- Innermost of three nested shafts in a robot forearm; turns the tool flange's drive.
- Datum: front end. A bevel gear, 10 mm bore, sits at 0 to 15 mm, and its hub can be pinned 10.5 mm from the datum.
- Ball bearings of 10 mm bore at 16 to 21, 468 to 472, 918 to 922 and 1366.5 to 1371.5 mm. The bevel gear is pinned on first, so all of them, and the seal, slide on from the rear end.
- A lip seal runs at 1350 to 1354 mm.
- A spur wheel, 8 mm wide, sits at 1356 to 1364 mm and is pressed on.
- Nothing may stand beyond 1373.5 mm.
- Up to 3750 rpm; 2.3 N m when the motor's brake drops. A 75:1 reduction follows.
- 300 a year.

Whirl comes first. With bearings about 450 mm apart, a 10 mm steel shaft has its first critical speed near (π/0.45)² x 5120 x 0.0025 = 620 rad/s, or 5900 rpm, well above 3750. Torsion is small: 2.3 N m gives 12 MPa and twists the shaft by about 2.3 degrees, which the 75:1 reduction cuts to 0.03.

So a plain bar of constant diameter does. I buy hardened shafting, ground to 9.98 mm, and cut it to 1372 mm with an abrasive wheel, as its case of about 60 HRC would ruin a saw. It is straight, the bearings slide along it, and the seal gets a hard track with no further work.

Only three things are cut, with carbide tools or by grinding. A 3 mm cross hole, 10.5 mm from the front, pins the bevel gear. A keyway, 3 x 8 mm and 1.8 mm deep, lies at 1360 mm under the wheel. Both ends get 0.5 mm lead-ins, so that the bearings go on undamaged. These don't save the seal, whose lip must also pass the keyway's sharp edges. So the lip rides on a thin, smooth sleeve until end and keyway are through, and the sleeve is then drawn off to the rear.

The model, in CadQuery:

```python
"""Inner shaft. z runs from front to rear; the brief's datum, the front end, lies at z = 12."""

import cadquery as cq

SLIDE = 0.02
FOREARM_L = 1600
HOUSING_FRONT = -270
WHEEL_W = 8
WHEEL_Z = {4: 18, 5: 28, 6: 38}
MOUTH = FOREARM_L + HOUSING_FRONT
INNER_SHAFT = (10 - SLIDE, 12, MOUTH + 54)  # diameter, start, end
SHAFT_LEAD = 0.5
MITRE_PIN_Z = 22.5
INNER_KEY = MOUTH + WHEEL_Z[6] + WHEEL_W / 2
PIN_D = 3
SPUR_KEY = 3
SPUR_KEY_L = 8
SPUR_KEYWAY = 1.8


def key_seat(radius, z, width=SPUR_KEY, length=SPUR_KEY_L, depth=SPUR_KEYWAY):
    """DIN 6885, in a shaft; it looks along +x."""
    return (
        cq.Workplane("XY")
        .box(depth + 1, width, length, centered=(False, True, True))
        .edges("|X")
        .fillet(width / 2 - 0.001)
        .translate((radius - depth, 0, z))
    )


def cross_hole(radius, z):
    return cq.Workplane("YZ", origin=(0, 0, z)).circle(PIN_D / 2).extrude(radius + 1, both=True)


d, start, end = INNER_SHAFT

shaft = (
    cq.Workplane("XY", origin=(0, 0, start))
    .circle(d / 2)
    .extrude(end - start)
    .faces("<Z or >Z")
    .edges()
    .chamfer(SHAFT_LEAD)
    .cut(cross_hole(d / 2, MITRE_PIN_Z))
    .cut(key_seat(d / 2, INNER_KEY))
)

result = shaft
```
